A motor's power socket is screwed to a flat, painted aluminium face, and this gasket must keep the joint tight to IP67 against water, oil and coolant at up to about 100 °C. It sits in a groove in the socket's underside, 1.5 mm wide and 1.2 mm deep. The groove's middle runs round a rectangle of 15.2 × 17.6 mm with corners of 2 mm radius. Four M2 screws outside it pull the plastic base flat on the metal. One per motor makes 50,000 a year.

Nitrile rubber is cheaper and stands oil, but 100 °C is about its limit, and over the years it would harden and press back less. So I use FKM, pressed to shape as one closed loop. A cord cut and joined would have a seam, and round a 2 mm corner it would tend to lift.

The section is 0.9 mm wide and 1.5 mm high. When the base is down, the groove leaves 1.2 mm, so the rubber is squeezed by 0.3 mm, a fifth of its height. Rubber keeps its volume: 0.9 × 1.5 = 1.35 mm² spreads to about 1.1 mm wide in a 1.5 mm groove. It fills three quarters of the room, and the rest allows for swelling in oil and growth with heat. A fuller section could hold the thin base off the metal. A narrow one also asks little of M2 screws.

CAD program (build123d, mm):

```python
"""Power gasket."""

from build123d import *

GASKET_W = 0.9
GASKET_H = 1.5
GLAND_DEEP = 1.2
POWER_GASKET = (15.2, 17.6)
GASKET_R = 2


def band(size, width):
    """A rounded rectangular ring along a gasket's middle."""
    with BuildSketch() as sketch:
        RectangleRounded(size[0] + width, size[1] + width, GASKET_R + width / 2)
        RectangleRounded(size[0] - width, size[1] - width, GASKET_R - width / 2, mode=Mode.SUBTRACT)
    return sketch.sketch


size = POWER_GASKET

with BuildPart() as part:
    extrude(Pos(0, 0, GLAND_DEEP) * band(size, GASKET_W), amount=-GASKET_H)

result = part.part
```
